- What the user pushes to unlatch an instrument's lid, and then lifts it by with the same gloved hand.
- Datum: latch pivot, mid-plane.
- Fastened to a steel hook, a channel 22 wide: web face 7 behind the pivot, with 3.2 mm holes 9.4 and 20.4 below it. The front edges of its cheeks slope from 4 in front of the pivot, at its height, to 1.4 in front, 23.4 below.
- The hook swings back by 5.5 degrees; a spring returns it. This part must end that return on the lid's shell, and hold the hook there against up to 3.5 N m while the lid presses on its load.
- Shell: opening 67.4 wide at the lid's lower edge, 31 below the pivot, and 66.8 at its top, 0.2 below it. The wall's inner face is about 5 in front of the pivot, and leans back by 1.5 degrees as it rises.
- Push up to 20 N, applied anywhere on the face.
- Visible, matches a painted housing. 3,000 a year.

A push near one end of the face would twist it on two screws in a narrow hook. So two cross ribs, nearly the full width, lean on the front edges of the hook's cheeks, and the screws only have to hold it there.

It is moulded in PC-ABS with 2 mm walls and painted like the housing. The face is 66 mm wide, 0.7 mm clear of the opening on each side at the bottom and 0.4 mm at the top, and 26.5 mm high. Two bosses reach back to the hook's web and take 2.9 mm tapping screws.

Ears 3.5 mm long stand out at each side behind the shell's wall. They stop the hook. The wall leans back, so it meets them first at their top edge, 14 mm below the pivot: 3,500 N mm / 14 mm / 2 = 125 N on each. As the shell hides them, the mould is gated there.

A lip 3.5 mm thick stands 4 mm proud along the lower edge, so that fingers can lift the lid after the push. Five shallow grooves give a glove some grip.

The model, in build123d:

```python
"""Button."""

import math
from build123d import *

sin, cos, tan = (lambda a, f=f: f(math.radians(a)) for f in (math.sin, math.cos, math.tan))
UP = (Align.CENTER, Align.CENTER, Align.MIN)
DRAFT = 1
BOSS = 6.4
PILOT = 2.3
KEEPER_D = 3
KEEPER_Y = 14
BRIDGE_Z = 227.5
KNUCKLE_R = 2.1
LATCH_Y = 17
LATCH_Z = BRIDGE_Z - KNUCKLE_R
HOOK_T = 2
WEB_Y = 26
WEB_Z = (202, 220)
BUTTON_W, BUTTON_Z, BUTTON_BACK, BUTTON_SCREWS = 66, (198, 224.5), 12, (205, 216)
EAR_L, EAR_Y = 3.5, 8
BUTTON_TOP_Y, BUTTON_FOOT_Y, LIP_Y, LIP_T, GROOVES, GROOVE_PITCH = 7.5, 4.5, 0.5, 3.5, 5, 3.5


def peg(d, h, draft=0.5):
    """A drafted boss or core pin, d across at its root on z = 0; a negative h hangs it."""
    return Solid.make_cone(d / 2, d / 2 - abs(h) * tan(draft), abs(h), Plane((0, 0, 0), z_dir=(0, 0, h)))


def slab(length, width, h, r=0, draft=0):
    """A block with its root on z = 0; a negative h hangs it."""
    with BuildPart() as block:
        with BuildSketch():
            RectangleRounded(length, width, r) if r else Rectangle(length, width)
        extrude(amount=abs(h), taper=draft)
    return block.part if h > 0 else block.part.mirror(Plane.XY)


THROAT = KEEPER_Y + KEEPER_D / 2 + 0.1


def cheek_edge(z):
    return THROAT + (LATCH_Y - 4 - THROAT) * (z - WEB_Z[0]) / (LATCH_Z - WEB_Z[0])


def button_body(inset=0):
    """It lies on its back: Y runs up from its lower edge and Z to the front."""
    h, top, foot = BUTTON_Z[1] - BUTTON_Z[0], BUTTON_BACK - BUTTON_TOP_Y, BUTTON_BACK - BUTTON_FOOT_Y
    with BuildPart() as body:
        with Locations((0, h / 2)):
            add(slab(BUTTON_W - 2 * inset, h - 2 * inset, foot, 2.5 - inset, DRAFT))
        split(bisect_by=Plane((0, h, top - inset), (1, 0, 0), (0, top - foot, -h)))
        if not inset:
            fillet(body.faces().sort_by(Axis.Z)[-1].edges(), 1)
    return body.part


h, top, foot = BUTTON_Z[1] - BUTTON_Z[0], BUTTON_BACK - BUTTON_TOP_Y, BUTTON_BACK - BUTTON_FOOT_Y
back = BUTTON_BACK + HOOK_T - WEB_Y
with BuildPart() as lip:
    with Locations((0, LIP_T / 2 + 0.3, foot - 2)):
        add(slab(BUTTON_W - 0.6, LIP_T, BUTTON_FOOT_Y - LIP_Y + 2, 1.2, 3))
    fillet(lip.edges().group_by(Axis.Z)[-1], 0.6)
with BuildPart() as button:
    add([button_body(), lip.part])
    with Locations((0, EAR_Y)):
        add(slab(BUTTON_W + 2 * EAR_L, 11, -2, 1))  # ears that rest behind the shell
        add(slab(BUTTON_W - 4, 11, -2), mode=Mode.SUBTRACT)
    add(button_body(2), mode=Mode.SUBTRACT)
    for z in BUTTON_SCREWS:
        under = top - 2 + (foot - top) * (BUTTON_Z[1] - z) / h
        with Locations((0, z - BUTTON_Z[0], under + 0.5)):
            add(peg(BOSS + 0.2, back - under - 0.5))
            add(slab(BUTTON_W - 3.4, 1.3, BUTTON_BACK - cheek_edge(z + 1.5) - under - 0.5, draft=0.5))  # a rib that leans on the hook's cheeks
        with Locations((0, z - BUTTON_Z[0], back)):
            add(peg(PILOT, under - back), mode=Mode.SUBTRACT)
    for k in range(1, GROOVES + 1):
        with Locations((0, h - k * GROOVE_PITCH, top - 0.5 + (foot - top) * k * GROOVE_PITCH / h)):
            Box(BUTTON_W, 1.2, 2, align=UP, mode=Mode.SUBTRACT)

result = button.part
```
